Each of these stores one stack of paper cups in a rotating magazine with four places. A cup has a 72 mm rim, is 66 mm high, and adds 8 mm to the stack. We want at least 35 in each. The cups stand on a fixed table; the magazine pushes them round, and over a hole in the table the whole stack must fall out by its own weight, some 1.5 N. The magazine's axis is 85 mm from the stack's, and fixed guides outside leave room for 91.6 mm across. The store must not touch the table. Its top may be 400 mm above the table at most, so that staff can load from above; they should see the stock at a glance. Two discs will hold it, with holes cut to suit. Indoors, dry. 800 a year.

Staff should see the stock, so it is clear acrylic, and a stock tube only needs sawing: no tool, and little work at this number.

Length comes from the stack. Forty cups are 66 + 39 x 8 = 378 mm. The tube is 380 mm long and hangs 2 mm above the table, so its top is at 382, within the limit, and there are five cups to spare over the 35 asked.

A bore of 80 mm leaves 4 mm round the rims. A light stack must never stick, even if a rim is a little out of round, so I prefer it loose; the tube only has to push the cups round and keep them upright. With a 3 mm wall the outside is 86 mm, which clears the guides by 2.8 mm and is stiff enough to be held by two discs.

The model, in build123d:

```python
"""Cup tube, upright on its axis; z = 0 is its lower end, 2 mm above the table."""

from build123d import *

CUP_TUBE_D = 86
CUP_TUBE_WALL = 3
CUP_TUBE_L = 380


def turned(profile, mode=Mode.ADD):
    """Revolves a profile of (diameter, z) points about z."""
    with BuildSketch(Plane.XZ) as section:
        Polygon(*[(d / 2, z) for d, z in profile], align=None)
    revolve(section.sketch, Axis.Z, mode=mode)


def ring(outer, bore, z0, z1, mode=Mode.ADD):
    turned([(bore, z0), (outer, z0), (outer, z1), (bore, z1)], mode=mode)


with BuildPart() as tube:
    ring(CUP_TUBE_D, CUP_TUBE_D - 2 * CUP_TUBE_WALL, 0, CUP_TUBE_L)

result = tube.part
```
